When a crawler jams in a sewer, it is hauled out by its tether. This part anchors the tether's swivel to the hull and lets the cable in.

Datum: the rear cover's outer face; y rearward, z from the swivel's pitch axis.
- Pitch axis across the crawler at y 28.
- Rear cover: M4 threads at (±17, ±17). A 15 mm hole at z −6 continues, 16 mm wide, through the hull wall to y −22. An O-ring in the cover surrounds it.
- Knuckle: 22 mm wide, held by two M10 × 1 pins, whose 8 mm noses bear at about x ±8.7 and whose heads seat at x ±17. Its flat shoulders, 10.2 mm behind the axis and out to x ±17, must stop it at 91° up and 31° down.
- Cable: 5 mm, in two 12 × 8 mm bushes end to end, then an M8 × 1 gland with a 10 mm thread, fitted from inside.
- Pull: 4.4 kN, rearward or upward. The plug behind the knuckle swings up to 45° to either side, about an axis 24 mm behind the pitch axis, and the pull with it.
- Sewage; 120 a year.

The part carries the rescue load in sewage, so it is milled from one block of stainless steel.

A 44 mm square base, 7 mm thick, takes four M4 screws. An upward pull has a 28 mm lever and loads the bottom two with about 1.6 kN each. A pull at 45° to the side is harder on them: 3,110 N sideways on a 52 mm lever, and 3,110 N rearward, load the two screws away from the pull with 3,110 × (52 + 22) / (2 × 39) = 2,950 N each. The screws must therefore be stainless of class 70, which in M4 yields at about 3,950 N. Two ears, 5.8 mm thick, stand 11.2 mm from the middle, which leaves the knuckle 0.2 mm a side. Each has an M10 × 1 thread. A rearward pull enters 5.4 mm inside the ear's middle, so beside the thread bending gives 2,200 × 5.4 / 73 = 163 MPa, on top of 29 MPa of tension.

The ears also end the swing. Their flat tops meet the knuckle's shoulders when it stands upright, and heels sloped at 30° meet them at the bottom. A hard sideways pull decides the ears' steel. At 45° it puts 4,400 × sin 45° = 3,110 N across one ear, 21 mm from its root, where the section modulus is 129 mm³: 3,110 × 21 / 129 = 506 MPa, over twice what common stainless steel such as 304 bears before it yields (about 210 MPa). The same pull twists the knuckle and draws the other ear rearward with 3,110 / 2 + 3,110 × 24 / 17.4 = 5,845 N, which beside its thread gives 432 MPa of bending and 78 MPa of tension, 510 MPa in all. The steel is therefore 17-4 PH, aged to condition H1025, which yields at 1,000 MPa, nearly twice the higher of these stresses. The block is bought aged, so that no heat treatment after milling moves the threads and bores.

A 14.95 mm boss reaches 19 mm into the hull and helps carry upward pull in the cover's hole. It is bored 12 mm for the bushes and M8 × 1 at its end. Placing the gland that deep gives the cable more length to bend.

The model, in build123d:

```python
"""Yoke, of 17-4 PH stainless steel in condition H1025. Its boss carries the gland into the hull, so that the cable (the jumper) has 83 mm to bend in, and bends on a radius of 20 at the upper stop.
Here y runs forward and z up: the rear cover's outer face lies at y -47, and the pitch axis at y -75, z 107."""

import math
from build123d import *

SIDES = (-1, 1)
RIGHT = (1, 0, 0)
FRONT = (0, 1, 0)
REAR = (0, -1, 0)
CLEAR = {1.6: 1.8, 2: 2.4, 2.5: 2.9, 3: 3.4, 4: 4.5, 5: 5.5, 6: 6.6}  # ISO 273 medium
LEAD = 0.4  # lead-in of seats and shaft ends
BODY_REAR = -37
REAR_T = 10
FEED_Z = 101
REAR_Y = BODY_REAR - REAR_T
SWIVEL_AT = (-75, 107)
YOKE, YOKE_T, YOKE_SCREW, EAR_X, EAR_R = 44, 7, 17, (11.2, 17), 10
HEEL = 13
HEEL_ANGLE = 30
PIN_THREAD = 10
JUMPER_WAY = 12
GLAND_BOSS_D = 15
GLAND_Y = -28
GLAND_THREAD = 10


def at(point, z, x=None):
    """A place with its z axis, and its x axis if that matters."""
    return Location(Plane(point, x_dir=x, z_dir=z))


def section(points):
    """Half section of a turned shape, from (diameter, z) corners."""
    with BuildSketch(Plane.XZ) as half:
        with BuildLine():
            Polyline([(d / 2, z) for d, z in points], close=True)
        make_face()
    return half.sketch


def turned(points):
    with BuildPart() as piece:
        revolve(section(points), Axis.Z)
    return piece.part


def holes(points, out, steps, lead=0):
    """Holes in a face that looks along out, from (diameter, depth) corners."""
    d = steps[0][0]
    mouth = [(d + 2 * lead, 0), (d, lead)] if lead else [(d, 0)]
    corners = [(0, 0), *mouth, *steps, *([(0, steps[-1][1])] if steps[-1][0] else [])]
    tool = turned([(d, -deep) for d, deep in corners])
    with Locations(*[at(p, out) for p in points]):
        add(tool, mode=Mode.SUBTRACT)


def drilled(points, out, d, deep, lead=0):
    holes(points, out, [(d, deep)], lead)


def pad(plane, size, height, radius=0, centre=(0, 0), mode=Mode.ADD):
    """A rectangular boss or pocket with round corners."""
    with BuildSketch(plane) as outline:
        with Locations(centre):
            RectangleRounded(*size, radius) if radius else Rectangle(*size)
    extrude(outline.sketch, height, mode=mode)


def polar(radius, angle):
    return radius * math.cos(angle), radius * math.sin(angle)


def rod(d, z0, z1, lead=LEAD):
    """Corners of an outside diameter with both edges broken, from z0 up to z1."""
    return [(d - 2 * lead, z0), (d, z0 + lead), (d, z1 - lead), (d - 2 * lead, z1)]


(pin_y, pin_z), face, lean = SWIVEL_AT, REAR_Y - YOKE_T, math.radians(HEEL_ANGLE)
tangent, root = polar(-EAR_R, lean), face - pin_y
heel = (tangent[0] + (HEEL + tangent[1]) * math.tan(lean), -HEEL)
with BuildSketch() as ear:
    with BuildLine():
        ThreePointArc((0, EAR_R), (-EAR_R, 0), tangent)
        Polyline(tangent, heel, (root, -HEEL), (root, EAR_R), (0, EAR_R))
    make_face()
    Circle(PIN_THREAD / 2, mode=Mode.SUBTRACT)  # M10 x 1
with BuildPart() as yoke:
    pad(Plane.XZ.offset(-REAR_Y), (YOKE, YOKE), YOKE_T, 4, (0, pin_z))
    for s in SIDES:
        extrude(at((s * EAR_X[0], pin_y, pin_z), RIGHT, FRONT) * ear.sketch, EAR_X[1] - EAR_X[0], dir=(s, 0, 0))
    drilled([(s * YOKE_SCREW, face, pin_z + t * YOKE_SCREW) for s in SIDES for t in SIDES], REAR, CLEAR[4], YOKE_T)
    add(at((0, 0, FEED_Z), FRONT) * turned([(0, REAR_Y), (GLAND_BOSS_D - 0.05, REAR_Y), *rod(GLAND_BOSS_D - 0.05, 0, GLAND_Y)[2:], (0, GLAND_Y)]))
    holes([(0, face, FEED_Z)], REAR, [(JUMPER_WAY, GLAND_Y - GLAND_THREAD - face), (8, GLAND_Y - GLAND_THREAD - face), (8, GLAND_Y - face)])  # M8 x 1

result = yoke.part
```
